- Job: see-through vessel of a bench vacuum manifold; holds a tube rack under a lift-off lid. 1,000 a year.
- Load: 68 kPa of vacuum. Splashes of laboratory solvents, including dichloromethane.
- Datum: middle of the inside floor, z up.
- Rack: base 164 x 72 mm, corners cut 6 mm, lower edge bevelled 3 mm to clear a radius at the floor, to be centred within 1.5 mm each way. Tubes end at z = 137.3 or 144.3.
- Lid: a foam gasket, 3 mm thick, lies on the vessel's flat rim, in a groove between 164 x 73 and 199.5 x 100.5 mm. At 34 kPa of vacuum, which squeezes the foam by 0.8 mm, the lid's face lies 4.8 mm below the rim and its outlets 20.3 mm below. Outlets must enter the shorter tubes by 2 mm; the face must clear the longer ones.
- Valve: a 12.7 mm stem passes level through an end wall at y = -18, z = 21. Outside, an O-ring 24 mm across needs a flat; inside, a 19 mm head bears on the wall.

Solvents and the need to see the tubes call for glass. Pressing soda-lime glass in one piece leaves no joints; it is then annealed, the rim ground flat and the valve hole drilled at 13.5 mm.

The floor is 166 x 74.5 mm, which leaves the rack 1 to 1.25 mm a side. The depth is 155 mm: at 34 kPa outlets then enter the short tubes by 2.6 mm, and the lid clears the long ones by 5.9 mm. At 68 kPa the foam can give at most its last 2.2 mm, which still leaves 3.7 mm. Before the vacuum is on, the lid stands 0.8 mm higher and outlets enter by only 1.8 mm, which misses the 2 mm. The rim must be ground 0.5 mm lower, to a depth of 154.5 mm and a height of 166.5 mm: outlets then enter by 2.3 mm at rest, and at least 3.2 mm is left over the long tubes.

Outside it is 197 x 98 x 167 mm, 1.25 mm inside the groove all round. The long walls are 9 mm thick at the rim. As a strip over 171 mm, held at its ends, one sees about 12 MPa at 68 kPa, to be proved by test.

Draft is 0.5° outside and 1° inside, to release die and plunger. Ends and bottom lie 5 mm back between two raised rims, on which the vessel stands. A bead runs along the middle of this recess; the valve's O-ring fits on the flat between bead and rim with 1 mm to spare each side.

The part in build123d (millimetres):

```python
"""Chamber. z = 0 lies at its foot, 12 mm below the inside floor, the brief's datum."""

from math import radians, tan
from build123d import *

GLASS_L, GLASS_W, GLASS_H = 197, 98, 167
CORNER_R, EDGE_R = 7.5, 3
RECESS, RIM_W, RIM_SLOPE = 5, 9, 9  # ends and bottom lie back between two raised rims
SEAM_W, SEAM_H = 10, 1.5  # bead along the middle of the recess
ROOM_L, ROOM_W, ROOM_R, FLOOR_Z, FLOOR_R = 166, 74.5, 6, 12, 4  # at the floor
GLASS_DRAFT, ROOM_DRAFT = 0.5, 1  # pressed in one piece, it narrows from the rim down to leave die and plunger
ARRIS = 0.5  # bevel on both edges of the rim
VALVE_Y, VALVE_Z, WALL_HOLE = -18, 33, 13.5
WALL_X, END_REACH = GLASS_L / 2 - RECESS, (GLASS_L - ROOM_L) / 2
GLASS_LEAN = tan(radians(GLASS_DRAFT))


def make_glass_blank(height):
    foot, side = GLASS_H * GLASS_LEAN, GLASS_W / 2 - RIM_W
    low = GLASS_L / 2 - foot
    high = low + (height + 1) * GLASS_LEAN
    back = high - RECESS
    with BuildPart() as blank:
        with BuildSketch():
            Rectangle(2 * low, GLASS_W - 2 * foot)
        extrude(amount=height, taper=-GLASS_DRAFT)
        fillet(blank.edges().filter_by(Axis.Y).group_by(Axis.Z)[0], CORNER_R)
        long_sides = blank.faces().sort_by(SortBy.AREA)[-2:]
        fillet(long_sides.edges().filter_by_position(Axis.Z, 0, height - 1), EDGE_R)
        with BuildLine(Plane.XZ) as round_the_ends:
            FilletPolyline((high, height + 1), (low, 0), (-low, 0), (-high, height + 1), radius=CORNER_R)
        with BuildSketch(Plane.XY.offset(height + 1)):
            with BuildLine():
                Polyline((back, SEAM_W / 2), (back, side - RIM_SLOPE), (high + 1, side + RIM_SLOPE / RECESS), (high + 1, 0))
                RadiusArc((back, SEAM_W / 2), (back + SEAM_H, 0), (SEAM_W**2 / 4 + SEAM_H**2) / (2 * SEAM_H))
                mirror(about=Plane.XZ)
            make_face()
        sweep(path=round_the_ends.line, mode=Mode.SUBTRACT)
        with BuildSketch(Plane.XY.offset(FLOOR_Z)):
            RectangleRounded(ROOM_L, ROOM_W, ROOM_R)
        extrude(amount=height, taper=-ROOM_DRAFT, mode=Mode.SUBTRACT)
        fillet(blank.faces().filter_by(Plane.XY).sort_by_distance((0, 0, FLOOR_Z))[0].edges(), FLOOR_R)
        chamfer(blank.faces().sort_by(Axis.Z)[-1].edges(), ARRIS + height - GLASS_H)
    return blank.part


with BuildPart() as chamber:
    add(make_glass_blank(GLASS_H))
    with Locations(Plane((WALL_X, VALVE_Y, VALVE_Z), z_dir=(1, 0, 0))):
        Hole(WALL_HOLE / 2, END_REACH)

result = chamber.part
```
